This removable closure at the bottom of a drone's liquid tank carries everything that passes through there. It sits against a downward neck with an 80 mm bore, widened to 83 mm for the first 1.5 mm; the neck's sealing ring is 83 to 86 mm in diameter. A 2 mm gasket with a 79.4 mm hole, squeezed to 1.7 mm, goes between and should stay on this part when it drops out. A union nut lifts it from below: its ledge has a 76 mm opening, and its thread lets 86.75 mm pass. It takes an M16 x 1.5 outlet elbow with a 13 mm thread, whose inner end needs 5 mm left for a strainer 30 mm across; an M8 x 1 level sensor with a 13 mm flat nut inside; and an M12 x 1.5 drain cock with an 8 mm thread. Crop chemicals; 120 a year.

I turn a disc from HDPE bar, for its chemical resistance, and tap the ports on the mill.

Its flange is 86.2 mm across, wide enough to back the whole sealing ring and still pass the nut's thread. At 4 mm thick, it rests on the nut's ledge. Above it, a 79.6 mm spigot grips the gasket's slightly smaller hole, so gasket and plate come away together. A 1 mm chamfer leads it loosely into the neck.

Spigot and flange together are 8 mm thick. That leaves exactly 5 mm of the elbow's thread for the strainer, and holds the drain cock's full thread.

The elbow takes the centre. The sensor sits 27 mm out, where its nut clears the strainer by about 4 mm. The drain cock is also about 27 mm out, in another direction, so that hands and hose have room.

CAD program (CadQuery, mm):

```python
"""Outlet plate. Carries the outlet elbow with the strainer, the level sensor and the drain cock."""

import cadquery as cq

OUTLET_THREAD = 16
SWITCH_THREAD = 8
SWITCH_AT = 27
OUTLET_D = 86.2
OUTLET_FLANGE = 4
OUTLET_SPIGOT = 79.6
OUTLET_T = 8
COCK_THREAD, COCK_AT = 12, (-19, 19)


def outlet_plate_profile():
    r, spigot = OUTLET_D / 2, OUTLET_SPIGOT / 2
    return [(0, OUTLET_T), (spigot - 1, OUTLET_T), (spigot, OUTLET_T - 1), (spigot, OUTLET_FLANGE), (r, OUTLET_FLANGE), (r, 0), (0, 0)]


OUTLET_PORTS = [((0, 0), OUTLET_THREAD, 1.5), ((0, -SWITCH_AT), SWITCH_THREAD, 1), (COCK_AT, COCK_THREAD, 1.5)]  # place, thread and pitch

plate = cq.Workplane("XZ").polyline(outlet_plate_profile()).close().revolve(360, (0, 0), (0, 1))
for at, d, _ in OUTLET_PORTS:
    plate = plate.cut(cq.Workplane("XY").center(*at).circle(d / 2).extrude(OUTLET_T))

result = plate
```
